The servo that nods the robot's head has to stand on top of the neck post. I need the piece that joins the two, 600 a year.

Work from the nod axis. The post's top face is 44.5 mm below it, a 38 mm round flange with four M3 threads at (±10.5, ±10.5) mm. The servo's case is 34 mm wide and 44 mm deep along the axis, and its tail hangs down to 37 mm below the axis. On both faces it has M3 threads 29 mm below the axis, 13.5 mm to either side of the middle. A 0.5 mm shim goes behind one face.

The servo gives 6 N m at its peak, and the head weighs 2 kg. The head's own fork swings round the upper part of the case, so stay below the axis. It nods 20 degrees either way; its cheeks are 36 mm wide and stand 53.5 mm apart inside. The post's screws have to be tightened from above.

Threads on two opposite faces and a flange underneath ask for a U. I cut it from 2.5 mm aluminium 5052-H32 and bend it twice. The cheeks stand 44.5 mm apart: the 44 mm case and its shim.

At peak torque each cheek takes 3 N m through two screws 27 mm apart, 111 N a screw. The web is the weak place. About 115 N at each end of a cheek, 13 mm from the post's screws, bends a strip of some 16 mm beside the hole: about 90 MPa, under half the yield.

Between web and servo there are 5 mm, room for the heads of the four M3 screws, which go in before the servo. The U is 38 mm wide, 2 mm more than the case on each side. Its cheeks end 23 mm below the nod axis. At full nod the fork still dips some 2 mm past their front corners, but it runs outside them: they measure 49.5 mm over all, which leaves 2 mm on each side.

The model, in CadQuery:

```python
"""Neck cradle. The nod axis is the z axis, with the servo's face on z = 0; y points down, to the neck post."""

import cadquery as cq


class Servo:
    def __init__(self, width, length, depth, square, screw, plate):
        self.width = width
        self.length = length
        self.depth = depth
        self.square = square
        self.screw = screw
        self.plate = plate


MID = Servo(width=34, length=54, depth=44, square=13.5, screw=3, plate=2.5)
CLEAR = {2: 2.4, 3: 3.4, 4: 4.5, 5: 5.5, 6: 6.6, 8: 9}  # ISO 273, medium
HEAD_ROOM = 5
SHIM = 0.5


def fork(s):
    """Half the inside of a fork round a servo's case. The servo's face lies on one cheek, a shim on the other."""
    return (s.depth + SHIM) / 2


def square(half, x=0, y=0):
    return [(x + a * half, y + b * half) for a in (-1, 1) for b in (-1, 1)]


def tail_y(s):
    """From a servo's axis to the end of its case."""
    return s.length - s.width / 2


def tail_holes(s):
    return [(way * s.square, tail_y(s) - 8) for way in (-1, 1)]


def cradle(s, web):
    """A U that grips a servo's tail, about the servo's axis."""
    t, width = s.plate, s.width + 4
    grips = tail_holes(s)
    end = min(y for _, y in grips) - 6
    outside = 2 * (fork(s) + t)

    # The bends have an inside radius of one thickness
    inside = (
        cq.Workplane("XY", origin=(0, end, -fork(s)))
        .box(width, web - t - end, 2 * fork(s), centered=(True, False, True))
        .edges("|X and >Y")
        .fillet(t)
    )
    u = (
        cq.Workplane("XY", origin=(0, end, -fork(s)))
        .box(width, web - end, outside, centered=(True, False, True))
        .edges("|X and >Y")
        .fillet(2 * t)
        .cut(inside)
        .edges("|Z and <Y")
        .fillet(3)
    )

    web_holes = (
        cq.Workplane("XZ", origin=(0, web, -fork(s)))
        .pushPoints(square(s.square - 3))
        .circle(CLEAR[s.screw] / 2)
        .extrude(t)
    )
    grip_holes = (
        cq.Workplane("XY")
        .pushPoints(grips)
        .circle(CLEAR[s.screw] / 2)
        .extrude(outside, both=True)
    )
    return u.cut(web_holes).cut(grip_holes)


def make_neck_cradle():
    return cradle(MID, tail_y(MID) + HEAD_ROOM + MID.plate)


result = make_neck_cradle()
```
